- Ties the two sides of a welded lifting carriage together. Four are used in each machine, so 160 a year.
- Datum: the rail's middle; x along it, y to the rear.
- Ends meet the flat inner faces of 40 mm square steel members, 664 mm apart.
- On three of them, two uprights join the rear face at x = ±292.
- On two of those, a 40 mm square arm also joins the rear face at x = 0 and brings in the lift's force.
- Worst load, with the lift stalled: 1,400 N upward and 1,950 N fore and aft at x = 0, together.
- The finished frame is coated and used in dust and dew.

The worst rail is a beam loaded at its middle in two directions, held by uprights 584 mm apart. A square tube is equally strong both ways and gives every neighbour a flat face to weld to. I take S235, 40 × 40 × 1.5 mm, sawn to 664 mm and welded into the frame.

Treated as simply supported, the moments are 1,400 × 0.584 / 4 = 204 N m and 1,950 × 0.584 / 4 = 285 N m. With a section modulus of about 2.75 cm³ they add up to roughly 180 MPa at a corner, below the 235 MPa yield. The welded ends lower that further.

The 40 mm width matches the members at both ends, so the walls line up. A 6 mm hole in the underside, 30 mm from one end, lets the closed tube breathe during welding. It lies outside the loaded span. All four rails are the same, including the lightly loaded ones, so there is one saw stop and one drilling position.

CAD program (build123d, mm):

```python
"""Cross rail."""

from build123d import *

UP = (0, 0, 1)
ON_BASE = (Align.CENTER, Align.CENTER, Align.MIN)
VENT = 6  # lets a welded tube breathe
TUBE, HALF = 40, 20  # the usual square tube
THIN = 1.5
SIDE_X = 352
SIDE_INSIDE = SIDE_X - HALF


def facing(point, way):
    """The place at point whose z axis points that way."""
    return Plane(origin=point, z_dir=way).location


def drill(points, way, d, depth):
    """Holes from each point, that way."""
    with Locations(*[facing(p, way) for p in points]):
        Cylinder(d / 2, depth, align=ON_BASE, mode=Mode.SUBTRACT)


def hollow_section(plane, w, h, wall):
    """EN 10219 tube."""
    with BuildSketch(plane) as section:
        RectangleRounded(w, h, 2 * wall)
        RectangleRounded(w - 2 * wall, h - 2 * wall, wall, mode=Mode.SUBTRACT)
    return section.sketch


half = SIDE_INSIDE
wall = THIN

with BuildPart() as rail:
    extrude(hollow_section(Plane.YZ, TUBE, TUBE, wall), amount=half, both=True)
    drill([(half - HALF - 10, 0, -HALF)], UP, VENT, 2 * wall)

result = rail.part
```
